Job: insulate one side of a stator tooth from its coil, in a 460 V servo motor. There are 24 in each motor, so 288,000 a year.

Take the tooth's middle plane and the motor axis as references. The steel to be covered is the back of the shoe at radius 28.2 mm, the tooth's flank 4 mm from the middle plane, and the yoke's flat at radius 44 mm. The inner corners of the slot have 0.5 mm radii. The slot's own middle plane lies 15° from the tooth's, and the next tooth's liner begins on its far side. After winding, a phase barrier is laid between the two coils of each slot. Its flanges lie on the liners' legs and reach 1.4 mm from the slot's middle at the shoe and 2.7 mm at the yoke, measured along the legs.

The stack is 100 mm long, with an end cap saddle 3.2 mm high at each end. Wire of 0.53 mm is wound straight into the liner, so it must hold its shape. At the stack's ends we want at least 3 mm of creepage from wire to steel. The winding may reach 140 °C. We can fold sheet only one crease at a time.

The covered faces form a channel that is the same all along the stack. Folded sheet would need two separate creases on 288,000 pieces a year. An extruded PPSU profile comes off the line in its finished shape and only has to be cut. PPSU also stays rigid well above 140 °C.

The wall is 0.5 mm, which takes little room from the copper. The profile stands 0.02 mm off the steel. Its outer corners are rounded to 0.75 mm, more than the slot's 0.5 mm, so it seats on the flats and not in the corners.

Both legs run to 0.1 mm from the middle of the slot. Neighbouring liners therefore leave only a 0.2 mm gap between them. The liners alone don't insulate the slot there: through the gap at the yoke, the wire would have only about 0.5 mm of creepage to the steel. The phase barrier's flanges must cover the gaps at both legs, which brings the creepage to about 3.1 mm.

The length is 106.4 mm: the stack plus 3.2 mm at each end. That gives the creepage asked for and finishes level with the end caps' saddles.

The model, in build123d:

```python
"""Slot liner. Lines one side of a tooth; the wire is wound straight into it."""

import math
from build123d import *

TEETH = 12
STACK_L = 100
TOOTH_W = 8
SHOE_R = 28.2
YOKE_R = 44
CAP_T = 3.2  # the liners stand as far out of the stack: the creepage to earth for 460 V
LINER_T, LINER_R, LINER_PLAY, LINER_GAP = 0.5, 0.75, 0.02, 0.2
TOOTH_STEP = 360 / TEETH


def polar(radius, angle):
    return radius * math.cos(math.radians(angle)), radius * math.sin(math.radians(angle))


def lean(length, angle):
    return length * math.tan(math.radians(angle))


def outline(corners, plane=Plane.XY):
    """A closed sketch through corners (x, y) or (x, y, radius)."""
    if sum(a[0] * b[1] - a[1] * b[0] for a, b in zip(corners, [*corners[1:], corners[0]])) < 0:
        corners = corners[::-1]
    with BuildSketch(plane) as sketch:
        Polygon(*(c[:2] for c in corners), align=None)
        for radius in sorted({c[2] for c in corners if len(c) > 2}):
            spots = [c[:2] for c in corners if c[2:] == (radius,)]
            fillet([v for v in sketch.vertices() if any(math.dist((v.X, v.Y), spot) < 1e-4 for spot in spots)], radius)
    return sketch.sketch


LINER_L = STACK_L + 2 * CAP_T


def slot_side(u, off):
    """How far from a tooth's middle, at u from the axis, a line lies that keeps off from the middle of the slot."""
    return lean(u, TOOTH_STEP / 2) - off / polar(1, TOOTH_STEP / 2)[0]


def liner_section():
    """An open channel that lies on the back of the shoe, the side of the tooth and the yoke; both legs reach the middle of the slot."""
    shoe, yoke, side = SHOE_R + LINER_PLAY, YOKE_R - LINER_PLAY, TOOTH_W / 2 + LINER_PLAY
    mouth, joint = (slot_side(u, LINER_GAP / 2) for u in (shoe, yoke - LINER_T))
    outside = [(shoe, mouth), (shoe, side, LINER_R), (yoke, side, LINER_R), (yoke, joint)]
    inside = [(yoke - LINER_T, joint), *((u, side + LINER_T, LINER_R - LINER_T) for u in (yoke - LINER_T, shoe + LINER_T)), (shoe + LINER_T, mouth)]
    return outline([*outside, *inside])


with BuildPart() as liner:
    extrude(liner_section(), LINER_L / 2, both=True)

result = liner.part
```
